Behind the shoulders of a 38.5 kg walking robot, two rails reach back. Between them we want something to hold, so that one person can guide the robot or take its weight for a moment.

The rails' inner faces are 108 mm apart and parallel. Each has a round seat, 20 mm across, with a 6.6 mm hole through its middle, and the two holes are in line. The rails are 16 mm thick there, and a screw can be put in from outside.

Count on the full weight, doubled by a jerk: 760 N, anywhere along the length. Hands may be gloved or sweaty. It is used indoors. We build 400 robots a year, with one of these in each.

A round bar is all this needs: 18 mm across, which a gloved hand closes round and which lies within the 20 mm seats. It is sawn to 108 mm, so that its ends butt on the rails and keep them apart.

With 760 N in the middle and free ends, the bending moment is 760 x 108 / 4 = 20.5 N m. The section modulus is π x 18³ / 32 = 573 mm³, so the stress is 36 MPa. 6061-T6 yields at 240, and black anodising protects it from sweat.

Each end is tapped M6, 14 mm deep. A 25 mm screw through the 16 mm rail finds 9 mm of thread, one and a half diameters.

The part in OpenSCAD (millimetres):

```openscad
// Handle grip.

$fn = 96;

RAIL_Y = 62;
RAIL_T = 16;
GRIP_D = 18;
GRIP_HALF = RAIL_Y - RAIL_T / 2;

THREAD = 6;
PITCH = 1;
TAP_DEPTH = 14;
eps = 0.2;

function tap_drill(d, pitch) = d - pitch;

// A tapped hole down from z = 0, with its core drilled two pitches deeper.
module tap(d, pitch, depth) {
    r = d / 2;
    core = tap_drill(d, pitch) / 2;
    end = -depth - 2 * pitch;

    // Half the section of a round cut, as (r, z)
    rotate_extrude()
        polygon([
            [0, eps], [r, eps], [r, -depth],
            [core, -depth], [core, end], [0, end - 0.6 * core]
        ]);
}

difference() {
    cylinder(d = GRIP_D, h = 2 * GRIP_HALF, center = true);

    for (flip = [0, 180])
        rotate([flip, 0, 0])
            translate([0, 0, GRIP_HALF])
                tap(THREAD, PITCH, TAP_DEPTH);
}
```
